Floor of an outdoor parcel drop box, 3,000 a year. Datum: cabinet centreline, front face, ground.
- Carries 20 kg of parcels (200 N) and keeps them above puddles 10 mm deep.
- Side walls: inner faces at x = ±202.7. Their front posts fill x = 185 to 203.5 and are 13 deep. Their rear flanges begin at y = 375.5.
- Each wall has M4 studs pointing inward at y = 70 and 306, z = 9.6.
- Four M8 ground anchors at x = ±190.5, y = 48 and 328. A tube, Ø15.9 and 17 high, stands round each on the wall's 0.76 bottom flange and supports the floor. A rib, 24 wide, props it along the centreline from y = 17 to 362.
- A door above turns on a Ø6 pin at x = 172, y = 7. About 20 N rests there.
- The door's lower edge is at z = 21.5 and needs a 3 mm gap.
- Rain that gets past the door must drain.

The door gap and the tubes put the floor's top at 18.5 mm, well clear of the puddles. I fold floor and sill from one sheet of 0.76 mm stainless 430, laser cut, bent on a press brake and powder coated.

All four edges turn down. They stiffen the floor, and the side edges give the wall studs a face to clamp. The front edge is the visible sill. It is 368.8 wide, which leaves 0.6 at each post, and has a 10 mm return at the bottom. The other edges stop 1.5 above the ground, clear of the walls' bottom flanges. The corners stay open, so nothing needs welding there and water can leave.

Stud holes are Ø7 for M4, because two bent parts must line up. Anchor holes are Ø10, and the door's pin turns in Ø6.5. Four slots of 60 × 4 at y = 17 drain the water that runs in under the door.

The part in FreeCAD (millimetres):

```python
"""Base. A raised floor with its four edges folded down; the front one is the sill."""

import FreeCAD as App
import Part
from FreeCAD import Vector

SIDES = (-1, 1)
WIDTH = 410
DEPTH = 380
T = 0.76  # panel sheet and its inside bend radius
BEND = 2 * T  # outside bend radius
EAVE = 1.5
RETURN = 10  # turned-in edges
OPENING, GAP = 370, 3
POST_D = 13
WALL, JAMB = WIDTH / 2 - EAVE, OPENING / 2
SILL = WALL - JAMB  # as high as the posts are wide; the floor lies level with its top
BACK = DEPTH - 2 * EAVE - T  # inner face of the rear panel
EDGE = JAMB - GAP  # half the width of flap and door
STUD_YS = (70, BACK - 70)
WALL_STUDS = [(y, (T + SILL) / 2) for y in STUD_YS]  # y, z, under the floor
STUD_HOLE = 7
PLAY = 0.6  # where cut and bent edges meet
ANCHOR_HOLE = 10
ANCHOR_X = WALL - 13
ANCHOR_PITCH = 280
ANCHORS = [(s * ANCHOR_X, (BACK + n * ANCHOR_PITCH) / 2) for s in SIDES for n in SIDES]
DRAIN_L, DRAIN_W, DRAIN_Y, DRAIN_PITCH = 60, 4, 17, 80  # slots in the floor, under the door's inner edge
PIN_HOLE = 6.5
PIN_IN = 7
DOOR_PIVOT = (EDGE - 10, PIN_IN)

YZ = App.Rotation(Vector(0, 1, 0), Vector(0, 0, 1), Vector(1, 0, 0), "ZXY")
XZ = App.Rotation(Vector(1, 0, 0), Vector(0, 0, 1), Vector(0, -1, 0), "ZXY")


def strip(plane, path, start, end, t=T):
    """Sheet folded along a left-turning path, and lying to its left, from start to end along the plane's normal."""
    skin = [Vector(x, y, start) for x, y in path]
    lefts = [Vector(a.y - b.y, b.x - a.x, 0).normalize() for a, b in zip(skin, skin[1:])]
    first, last = skin[0] + lefts[0] * t, skin[-1] + lefts[-1] * t
    outside = [(p + (u + v) * (2 * t / (1 + u.dot(v))), u, v) for p, u, v in zip(skin[1:-1], lefts, lefts[1:])]
    inside = [(centre, v, u) for centre, u, v in reversed(outside)]
    edges = []
    for r, begin, bends, finish, across in (
        (2 * t, skin[0], outside, skin[-1], last),
        (t, last, inside, first, skin[0]),
    ):
        for centre, u, v in bends:
            a, b = centre - u * r, centre - v * r
            edges.append(Part.LineSegment(begin, a).toShape())
            edges.append(Part.Arc(a, centre - (u + v).normalize() * r, b).toShape())
            begin = b
        edges.append(Part.LineSegment(begin, finish).toShape())
        edges.append(Part.LineSegment(finish, across).toShape())
    sheet = Part.Face(Part.Wire(edges)).extrude(Vector(0, 0, end - start))
    sheet.Placement = App.Placement(Vector(0, 0, 0), plane)
    return sheet


def slot(x, y, z, length, width, height):
    """Upright slot cutter, centred on x and y, its length along x."""
    r = width / 2
    left, right = x - length / 2 + r, x + length / 2 - r
    a, b = Vector(left, y - r, z), Vector(right, y - r, z)
    c, d = Vector(right, y + r, z), Vector(left, y + r, z)
    outline = Part.Wire([
        Part.LineSegment(a, b).toShape(),
        Part.Arc(b, Vector(right + r, y, z), c).toShape(),
        Part.LineSegment(c, d).toShape(),
        Part.Arc(d, Vector(left - r, y, z), a).toShape(),
    ])
    return Part.Face(outline).extrude(Vector(0, 0, height))


front, rear, half = POST_D + PLAY, BACK - T - PLAY, WALL - T
sill = strip(YZ, [(front, SILL), (0, SILL), (0, 0), (RETURN, 0)], PLAY - JAMB, JAMB - PLAY)
back = strip(YZ, [(rear, BEND), (rear, SILL), (front, SILL)], BEND - half, half - BEND)
sides = strip(XZ, [(half, BEND), (half, SILL), (-half, SILL), (-half, BEND)], BEND - rear, -front)

stud_holes = [
    Part.makeCylinder(STUD_HOLE / 2, 2 * WIDTH, Vector(-WIDTH, y, z), Vector(1, 0, 0)) for y, z in WALL_STUDS
]
floor_holes = [Part.makeCylinder(ANCHOR_HOLE / 2, T, Vector(x, y, SILL - T)) for x, y in ANCHORS]
floor_holes.append(Part.makeCylinder(PIN_HOLE / 2, T, Vector(*DOOR_PIVOT, SILL - T)))
for n in (-3, -1, 1, 3):
    floor_holes.append(slot(n * DRAIN_PITCH / 2, DRAIN_Y, SILL - T, DRAIN_L, DRAIN_W, T))

result = sill.fuse(back).fuse(sides).removeSplitter()
for hole in stud_holes + floor_holes:
    result = result.cut(hole)
result = result.removeSplitter()
Part.show(result)
```
